We need a support between the console's base plate and the thin cover over each front leg. It holds the cover down and carries it when somebody treads there: 800 N.

Take the base plate's top as zero height, and the brake rod as the centreline. The rod is an 11 mm hexagon that runs fore and aft, 16 mm up, and turns by 32°; keep clear of it. The cover's flat underside is 68 mm up at the support's middle and falls forward by 3.5°. The plate is 25 mm thick and has one 4.5 mm hole, 33 mm outboard of the rod, reached from below. Along the rod there are 40 mm free each way from that hole.

The cover lifts off for service together with whatever is fixed to it. Indoors, dry. We need 120 a year, and one piece should serve both legs.

The support has to straddle a turning rod and fill the height up to a sloping cover. That makes it an arch, 90 mm wide and 40 mm long, whose top slopes by 3.5°. At 120 a year it is printed in PA12, which needs no tool for the slope.

The opening is 42 mm wide and 52 mm high, so the rod turns freely and little nylon is used. About 16 mm of roof remains: 800 N across the 42 mm span bends it with about 5 MPa. The two legs are 24 mm wide each.

The top is bonded to the cover, with 0.05 mm left for glue. A 4.2 × 38 mm tapping screw comes up through the 25 mm plate and bites 13 mm into a 3.3 mm hole, 18 mm deep. There is such a hole in each leg, 33 mm from the middle. Only the outboard one is used, so left and right are the same piece.

The model, in OpenSCAD:

```openscad
// Leg block. Bonded under a front leg's cover; it straddles the brake rod and
// stands on the base plate (the frame), whose top lies at z = 130 here. The
// rod's centreline is at x = 0, and forward is -Y.

$fn = 96;

GLUE = 0.05;
FRAME_TOP = 130;
SHELL_TOP = 213;
SHELL_WALL = 3;
SLOPE_Y = -300;
SLOPE = 3.5;
LEG_BLOCK_Y = -495;
LEG_BLOCK_SCREW = 33;
eps = 0.01;

function deck_z(y) = SHELL_TOP - max(SLOPE_Y - y, 0) * tan(SLOPE);

function top(y) = [y, deck_z(LEG_BLOCK_Y + y) - SHELL_WALL - GLUE];

module block() {
    rotate([90, 0, 90])
        linear_extrude(90, center = true)
            polygon([[-20, FRAME_TOP], [20, FRAME_TOP], top(20), top(-20)]);
}

module rod_tunnel() {
    rotate([90, 0, 0])
        linear_extrude(40 + 2 * eps, center = true)
            offset(r = 15) offset(delta = -15)
                translate([-21, FRAME_TOP - 20])
                    square([42, 72]);
}

module screw_holes() {
    for (x = [-LEG_BLOCK_SCREW, LEG_BLOCK_SCREW])
        translate([x, 0, FRAME_TOP - eps])
            cylinder(d = 3.3, h = 18 + eps);
}

difference() {
    block();
    rod_tunnel();
    screw_holes();
}
```
